Closes a toy tank's gearbox and carries the outer ends of its axes. z = 0 is the case's rim, z outward; x runs from the output shaft toward the motor.

- Case: outline from x = -17 to 57.5, 33.6 mm wide, corners of 4.3 mm radius, 1.6 mm wall. Pilots for 2.2 mm screws at x = -12.7 and 53.2, 12.5 mm either side.
- Output bush: 9 × 6 mm, from z = -0.5 to 5.5, put in from inside. The 5.92 mm shaft runs on outward to the wheel, whose hub starts at z = 9.5.
- 2 mm gear pins at x = 17 and 32 end at z = 1.5. Gear tops there: z = -0.7 and -6.9.
- Output gear: 28.7 mm across, its top at z = -0.7.
- Motor shaft at x = 47 ends at z = -10; its pressed pinion ends at -11.1 and must not creep off.
- The hull's side wall, from z = 3.7 to 5.7, has a 12.4 mm wide notch round the output axis, which supports the gearbox.
- A child leaning on the wheel puts about 120 N on the bush.
- Greased; 200,000 a year.

The bush's 120 N is the main load, so the lid carries it straight into the hull. A 12 mm boss round the bush runs out to z = 8.5, through the notch in the side wall, with about 0.2 mm of play. The lid holds 5.5 mm of the bush's length, so the pressure there is 120 / (9 × 5.5) = 2.4 MPa, which moulded ABS takes easily.

The bush presses in from inside against a shoulder, so it can't walk out toward the wheel.

The plate is 1.6 mm thick. Posts reach down from it to 0.15 mm above the two gears on pins and set their end play. A third post ends 0.4 mm from the motor shaft's tip. At 2.8 mm across it is wider than the 2 mm shaft, so a loose pinion meets it after 1.5 mm and still meshes.

Low ribs drop inside the case's wall with 0.1 mm of play and line up both halves before the four screws go in. The bores for bush and pins are formed from one side of the mould, which keeps their spacing true.

CAD program (CadQuery, mm):

```python
"""Gear lid. z = 0 is the case's rim."""

import math
import cadquery as cq

SIDES = (-1, 1)
DRAFT = math.tan(math.radians(0.6))
THIN = 1.6
SMALL_HOLE = 2.5
SHAFT_D = 6
MODULE = 0.5
PINION_TEETH, GEAR_TEETH, OUTPUT_TEETH = 12, 48, 56
SECOND_AT = MODULE * (PINION_TEETH + OUTPUT_TEETH) / 2
FIRST_AT = SECOND_AT + MODULE * (PINION_TEETH + GEAR_TEETH) / 2
MOTOR_AT = FIRST_AT + MODULE * (PINION_TEETH + GEAR_TEETH) / 2
FIRST_Z = (4.4, 6.9, 11.6)
SECOND_Z = (7.6, 11.1, 17.8)
CASE_ENDS, CASE_HALF, CASE_DEEP, CASE_R = (-17, 57.5), 16.8, 18.5, 4.3
CASE_SCREWS = [(x, s * (CASE_HALF - CASE_R)) for x in (CASE_ENDS[0] + CASE_R, CASE_ENDS[1] - CASE_R) for s in SIDES]
BUSH_D = 9
BUSH_LONG = 6
BUSH_Z = (-1.6, 18)
BUSH_BOSS = 12
PIN_D, PIN_LONG, PIN_Z = 2, 18, 2
MOTOR_TIP = 8.5


def post(x, y, root, tip, d):
    """A drafted boss or core pin along z, d across at its tip."""
    high = abs(tip - root)
    return cq.Workplane(obj=cq.Solid.makeCone(
        d / 2 + high * DRAFT, d / 2, high, cq.Vector(x, y, root), cq.Vector(0, 0, tip - root)))


def seat(x, y, z0, z1, d, land):
    """A moulded hole along z with a straight land of 3 that starts at z = land; from there it opens by the draft."""
    levels = sorted({round(z, 3) for z in (z0, land, land + 3, z1)})
    wall = [(d / 2 + max(land - z, z - land - 3, 0) * DRAFT, z) for z in levels]
    return (
        cq.Workplane("XZ", origin=(x, y, 0))
        .polyline([(0, levels[0]), *wall, (0, levels[-1])])
        .close()
        .revolve(360, (0, 0), (0, 1))
    )


def slab(x0, x1, y0, y1, z0, z1):
    """A plain block between two corners."""
    return (
        cq.Workplane("XY", origin=(min(x0, x1), min(y0, y1), min(z0, z1)))
        .box(abs(x1 - x0), abs(y1 - y0), abs(z1 - z0), centered=False)
    )


bush, pin_end = BUSH_Z[1] - CASE_DEEP, PIN_Z + PIN_LONG + 0.1 - CASE_DEEP

lid = (
    slab(*CASE_ENDS, -CASE_HALF, CASE_HALF, 0, THIN)
    .edges("|Z").fillet(CASE_R)
    .faces(">Z").workplane(origin=(0, 0, 0))
    .pushPoints(CASE_SCREWS).hole(SMALL_HOLE)
)

# pilots
for s in SIDES:
    lid = lid.union(slab(5, CASE_ENDS[1] - 12, s * (CASE_HALF - THIN - 0.1), s * (CASE_HALF - THIN - 1.3), -1.5, 0))
lid = lid.union(slab(CASE_ENDS[1] - THIN - 0.1, CASE_ENDS[1] - THIN - 1.3, -7, 7, -1.5, 0))
lid = lid.union(slab(CASE_ENDS[0] + THIN + 0.1, CASE_ENDS[0] + THIN + 1.3, -7, 7, -0.4, 0))

lid = lid.union(post(0, 0, THIN, bush + BUSH_LONG + 3, BUSH_BOSS))
for x, top in ((FIRST_AT, FIRST_Z[2]), (SECOND_AT, SECOND_Z[2])):
    lid = lid.union(post(x, 0, THIN, pin_end + 1.3, 4.6))
    lid = lid.union(post(x, 0, 0, top + 0.15 - CASE_DEEP, 4.4))
lid = lid.union(post(MOTOR_AT, 0, 0, MOTOR_TIP + 0.4 - CASE_DEEP, 2.8))  # keeps the pinion on its shaft

lid = lid.cut(seat(0, 0, -1, bush + BUSH_LONG, BUSH_D - 0.08, bush + BUSH_LONG - 3))
lid = lid.cut(cq.Workplane(obj=cq.Solid.makeCone(SHAFT_D / 2 + 0.3, SHAFT_D / 2 + 0.7, 10)))
for x in (FIRST_AT, SECOND_AT):
    lid = lid.cut(seat(x, 0, -9, pin_end, PIN_D + 0.02, pin_end - 3))

result = lid
```
